A robot stands on a hollow eight-sided pedestal. This part is the side with the service opening. 40 a year.

Datum: middle of the wall's lower edge, on its outer face.
- The wall stands on a flat foot plate and ends 1,147 mm up, flush with a 20 mm rim plate inside it.
- The pedestal is 1,180 mm across, with corners cut off by 440 mm faces. The neighbouring walls meet this one at the middle of each cut corner, 434 mm to the side and 156 mm back.
- A flat panel, 470 x 810 mm, closes the opening. Its centre is 575 mm up, and four M10 screws sit 203 mm to each side and 315 mm above and below that centre. It must lap the wall by at least 50 mm all round.
- A fitter reaches cables through the opening: at least 320 x 620 mm clear.
- Vertical load: up to 30 kN. Wet slurry outside.

The load is modest, but the wall has to be stiff and must close two half corners, so I make the flat side and both half corners from one sheet of S235. It is laser cut with its openings, then bent 45° twice on a 20 mm inside radius. That leaves seams only at the middle of the corner faces, away from the bends.

The opening is 360 x 700 mm, which gives the panel a 55 mm lap on every side. Its corners have a 40 mm radius, so that stress doesn't gather there. About 640 mm of sheet width remains beside it. At 6 mm that is 3,800 mm², and 30 kN makes 8 MPa. Thickness is therefore a matter of stiffness and welding, and 6 mm is also the most that our brake bends over this length.

The four screw holes are 11 mm. They lie 23 mm outside the opening's edge, which leaves room for a nut behind each.

CAD program (OpenSCAD, mm):

```openscad
// Door wall. The origin lies on the pedestal's axis, level with the wall's lower edge; x points out through the opening and z up. The brief's datum is at x = 590.

$fn = 96;

FACING = 2;  // taken off a plate's mounting face
CLEAR = 11;  // clearance hole for M10
PLINTH_TOP = 265;
PLATE = 20;  // plinth tops, feet and gussets
PEDESTAL_ACROSS = 1180;
PEDESTAL_CORNER = 440;
PEDESTAL_TOP = 1480;
TALL_WALL = 6;
WALL_BEND = 20;  // inside radius
DECK = 50;
DOOR_WIDE = 470;
DOOR_HIGH = 810;
DOOR_MID = 860;
DOOR_LAP = 55;
DOOR_RADIUS = 40;
DOOR_SCREWS = corners(203, 315);

WALL_FROM = PLINTH_TOP + PLATE;
WALL_HIGH = PEDESTAL_TOP + FACING - DECK - WALL_FROM;

eps = 0.1;

function corners(x, y) = [[x, y], [-x, y], [-x, -y], [x, -y]];

module rounded(radius) {
    offset(r = radius) offset(delta = -radius) children();
}

// A square whose corners are cut off by faces of that width.
module cut_square(across, corner) {
    a = across / 2;
    b = a - corner / sqrt(2);
    polygon([[a, b], [b, a], [-b, a], [-a, b], [-a, -b], [-b, -a], [b, -a], [a, -b]]);
}

// The side that looks along +x, with half of each cut corner.
module quarter_wall(across, corner, high, thick, radius = WALL_BEND) {
    linear_extrude(high)
        intersection() {
            difference() {
                rounded(radius + thick)
                    cut_square(across, corner);
                rounded(radius)
                    cut_square(across - 2 * thick, corner - 2 * thick * tan(22.5));
            }
            polygon([[0, 0], [across, -across], [across, across]]);
        }
}

module door_opening() {
    rounded(DOOR_RADIUS)
        square([DOOR_WIDE - 2 * DOOR_LAP, DOOR_HIGH - 2 * DOOR_LAP], center = true);
    for (at = DOOR_SCREWS)
        translate(at) circle(d = CLEAR);
}

difference() {
    quarter_wall(PEDESTAL_ACROSS, PEDESTAL_CORNER, WALL_HIGH, TALL_WALL);
    translate([PEDESTAL_ACROSS / 2 - TALL_WALL - eps, 0, DOOR_MID - WALL_FROM])
        rotate([90, 0, 90])
            linear_extrude(TALL_WALL + 2 * eps)
                door_opening();
}
```
